- A cross member in a lifting table's base frame that takes the push of two hydraulic rams.
- Datum: the frame's centre line, and the underside of the two side sills.
- Sills: inner faces 435 mm either side of centre, 180 high.
- Rams: lugs on the front face, 200 either side. Each ram pushes back with 75 kN and down with 24 kN.
- Struts: plates on the rear face, 324.5 either side, take the backward push.
- Folded scissor arms pass over, at their lowest 113 mm above the datum.
- Wet or dusty floor below.
- 12 a year.

The rams push 124.5 mm inboard of the struts, so the member bends backward with 75 x 0.1245 = 9.3 kN m. The downward push adds up to 24 x 0.235 = 5.6 kN m between the sills.

Bending in two directions calls for a box section. I lay a 120 x 100 x 10 tube with its 120 mm side along the larger push. That gives about 72 MPa backward and 49 MPa downward, 121 MPa at the corner, a third of what S355 stands.

Its 100 mm height leaves 13 mm under the folded arms. Flat front and rear faces give the lugs and struts square seats for welding.

The tube is sawn to 870 mm to fit between the sills. They close its ends, so a 6 mm hole in the underside lets hot air out during welding.

CAD program (build123d, mm):

```python
"""Thrust tube. The origin is its middle, 50 mm above the underside of the sills; the rams' lugs go on the +x face."""

from build123d import *

Z = Vector(0, 0, 1)
CUT = Mode.SUBTRACT
VENT = 6  # in tubes that welding closes
SILL_Y = 465
SILL_W = 60
SILL_IN = SILL_Y - SILL_W / 2
THRUST_W = 120
THRUST_H = 100


def seats(spots, way):
    """A place at each spot, with its z axis along way."""
    return [Plane(spot, z_dir=way).location for spot in spots]


def rods(d, spots, way, length, mode=Mode.ADD):
    with Locations(*seats(spots, way)):
        Cylinder(d / 2, length, align=(Align.CENTER, Align.CENTER, Align.MIN), mode=mode)


def holes(d, spots, way, depth):
    rods(d, spots, way, depth, CUT)


def prism(sketch, axis, a, b, mode=Mode.ADD):
    """Extrudes from a to b along "x" (the sketch lies in y, z), "y" (x, z) or "z" (x, y)."""
    plane = {"x": Plane.YZ.offset(min(a, b)), "y": Plane.XZ.offset(-max(a, b)), "z": Plane.XY.offset(min(a, b))}[axis]
    extrude(plane * sketch, amount=abs(b - a), dir=plane.z_dir, mode=mode)


def box_section(w, h, wall, at=(0, 0)):
    """Rectangular tube, EN 10210: outer corners of 1.5 walls."""
    with BuildSketch() as sketch:
        with Locations(at):
            RectangleRounded(w, h, 1.5 * wall)
            RectangleRounded(w - 2 * wall, h - 2 * wall, 0.5 * wall, mode=CUT)
    return sketch.sketch


axis = "y"
w = THRUST_W
h = THRUST_H
wall = 10
length = 2 * SILL_IN
vent = True

with BuildPart() as part:
    prism(box_section(w, h, wall), axis, -length / 2, length / 2)
    if vent:
        holes(VENT, [(0, 0, -h / 2)], Z, wall)

result = part.part
```
